The end cap of a slide module has openings that would let dust out into a clean room. Design a removable cover for them. Take the module's mid-height as x = 0 and the cap's inner edge as y = 0; the cap's face is flat, 170 × 170 mm.

To be covered: a 44 mm round pocket at (0, 54) and an open M4 thread at (0, 138). M4 threads for your cover go through the 16 mm cap at x = ±54, y = 27 and 133. Stay clear of screw heads of 8.5 mm at (±40, 6) and (±77, 95). The robot turns close to its neighbours, so keep it thin. No load. 120 a year.

All that is asked is a thin lid that laps both openings and misses four screw heads. A flat rectangle of 128 × 126 mm does it, centred at y = 80. It ends 8.7 mm short of the side heads and 6.7 mm short of the lower ones, and its far edge at y = 143 still covers the open thread.

The material is aluminium 5052-H32, 2 mm thick, laser-cut and powder coated; with no bends there is no tooling. M4 × 8 screws then have 6 mm of thread in the cap.

Four 4.5 mm holes lie 10 mm from the edges. Corners are rounded to 10 mm, so they don't catch wipes or gloves.

The part in OpenSCAD (millimetres):

```openscad
// Cap plate, about its own middle, which lies at (0, 80) on the end cap; z = 0 is the side against the cap's face.

$fn = 96;

eps = 0.01;

M4_CLEAR = 4.5;
SHEET = 2;
CAP_PLATE = [128, 126];
CAP_PLATE_A = 80;
CAP_PLATE_HOLES = [for (x = [-54, 54], y = [27, 133]) [x, y]];

module rectangle(size, r) {
    offset(r) square([size[0] - 2 * r, size[1] - 2 * r], center = true);
}

module cover_plate(size, holes, radius = 6, d = M4_CLEAR, t = SHEET) {
    difference() {
        linear_extrude(t) rectangle(size, radius);
        for (p = holes)
            translate([p[0], p[1], -eps]) cylinder(d = d, h = t + 2 * eps);
    }
}

translate([0, 0, 0])
    cover_plate(CAP_PLATE, [for (p = CAP_PLATE_HOLES) p - [0, CAP_PLATE_A]], radius = 10);
```
